This part takes a servo's torque, swings one finger of a gripper and turns a second, mirrored gear that swings the other. Angles are from the line between its axis and its finger pivot.

- Below it: a servo disc 20 mm across, with M3 threads on a 14 mm circle. The disc's centre screw, head 5.6 mm, must stay reachable from above.
- Finger pivot: an M3 screw 31 mm from the axis, greased, swinging.
- Mating gear: module 1.45, 20° pressure angle, pitch of a 19-tooth wheel, axis 27.55 mm away, ratio 1:1. Its first tooth lies 52.1° from its own crank, the rest every 18.95°.
- In use, the line to the mating gear moves between 94.6° and 155.4°. Both cranks must stay mirror images.
- Torque: 1.08 N m at stall, all of which may pass through the teeth.
- 20,000 a year; low mass counts.

Gear and crank are one flat piece, so a single blanking stroke in 2.5 mm 6061-T6 forms the teeth and the arm together. No joint between them can slip.

The line to the mating gear sweeps 61° of the rim, a little over three tooth pitches. I give it eight, which leaves at least one spare at each end. The first stands at 42.6°, half a pitch before the mate's 52.1°, so a tooth meets a gap when the cranks are symmetric. At stall a tooth carries 1,080 / 13.8 = 78 N, about 70 MPa at the root. Tips and roots are rounded, which also suits the die.

An 8 mm bore lets a screwdriver and the 5.6 mm head through. Two 3.1 mm holes take the screws into the disc. Only 1.45 mm of metal separates them from the bore, so they are drilled rather than pierced. The arm is 8 mm wide and leaves 2.5 mm round the pivot hole, which is reamed to 3.03 mm.

The model, in build123d:

```python
"""Drive gear."""

import math
from build123d import *

PLATE_T = 2.5
EDGE_R = 0.3  # the blanks' rims, rolled by the die and the tumbler
CLOSE_HOLE = 3.1  # for screws that also place a gear
PIVOT_HOLE = 3.03  # reamed, so that the whole wall bears; runs greased on an M3 screw
MODULE, FULL_TEETH, SECTOR_TEETH = 1.45, 19, 8
PRESSURE_ANGLE = 20
BACKLASH = 0.2  # of the pair: the centres may close by 0.27
TOOTH_TIP_R, TOOTH_ROOT_R = 0.5, 0.6
TOOTH_PITCH = 360 / FULL_TEETH
PITCH_R = MODULE * FULL_TEETH / 2
ROOT_R, TIP_R = PITCH_R - 1.25 * MODULE, PITCH_R + MODULE
DRIVEN_FIRST_TOOTH = 90 - 2 * TOOTH_PITCH  # from the crank arm
DRIVE_FIRST_TOOTH = DRIVEN_FIRST_TOOTH - TOOTH_PITCH / 2  # half a pitch round, so the fingers are symmetric
ARM_W = 8
DRIVE_BORE = 8  # passes the horn's centre screw
HORN_PCD = 14  # 25T disc horn
CRANK_L = 31  # from the gear's axis to the finger pivot


def polar(radius, degrees):
    return radius * math.cos(math.radians(degrees)), radius * math.sin(math.radians(degrees))


def corners_at(sketch, points):
    """The sketch's corners that lie at these points."""
    return [sketch.vertices().sort_by_distance((*p, 0))[0] for p in points]


def rims(plate):
    """The outline's edges on both faces of a flat piece."""
    faces = plate.faces().sort_by(Axis.Z)
    return faces[0].outer_wire().edges() + faces[-1].outer_wire().edges()


def flank_point(radius):
    """A point of the involute flank of a tooth that points along +x."""
    base_r = PITCH_R * math.cos(math.radians(PRESSURE_ANGLE))
    involute = lambda r: math.tan(math.acos(base_r / r)) - math.acos(base_r / r)
    radius = max(radius, base_r)
    return polar(radius, math.degrees((math.pi * MODULE - BACKLASH) / (4 * PITCH_R) + involute(PITCH_R) - involute(radius)))


def tooth_sketch():
    foot, pitch, tip = (flank_point(r) for r in (ROOT_R, PITCH_R, TIP_R))
    with BuildSketch() as tooth:
        with BuildLine():
            Polyline((ROOT_R - MODULE, 0), (ROOT_R - MODULE, foot[1]), foot)
            ThreePointArc(foot, pitch, tip)
            Line(tip, (tip[0], 0))
            mirror(about=Plane.XZ)
        make_face()
        fillet(corners_at(tooth, [tip, (tip[0], -tip[1])]), TOOTH_TIP_R)
    return tooth.sketch


def crank_sketch(first_tooth, side):
    """A disc with its arm along +x; the teeth lie on the side that faces the other gear."""
    tooth = tooth_sketch()
    with BuildSketch() as crank:
        Circle(ROOT_R)
        with Locations((CRANK_L / 2, 0)):
            SlotCenterToCenter(CRANK_L, ARM_W)
        with PolarLocations(0, SECTOR_TEETH, -side * first_tooth, -side * SECTOR_TEETH * TOOTH_PITCH):
            add(tooth)
        fillet(crank.vertices().filter_by(lambda v: abs(math.hypot(v.X, v.Y) - ROOT_R) < 0.01), TOOTH_ROOT_R)
    return crank.sketch


outline = crank_sketch(DRIVE_FIRST_TOOTH, -1)
with BuildPart() as gear:
    extrude(outline, amount=PLATE_T)
    fillet(rims(gear), EDGE_R)
    Hole(DRIVE_BORE / 2)
    with Locations((CRANK_L, 0)):
        Hole(PIVOT_HOLE / 2)
    with GridLocations(HORN_PCD, 0, 2, 1):
        Hole(CLOSE_HOLE / 2)

result = gear.part
```
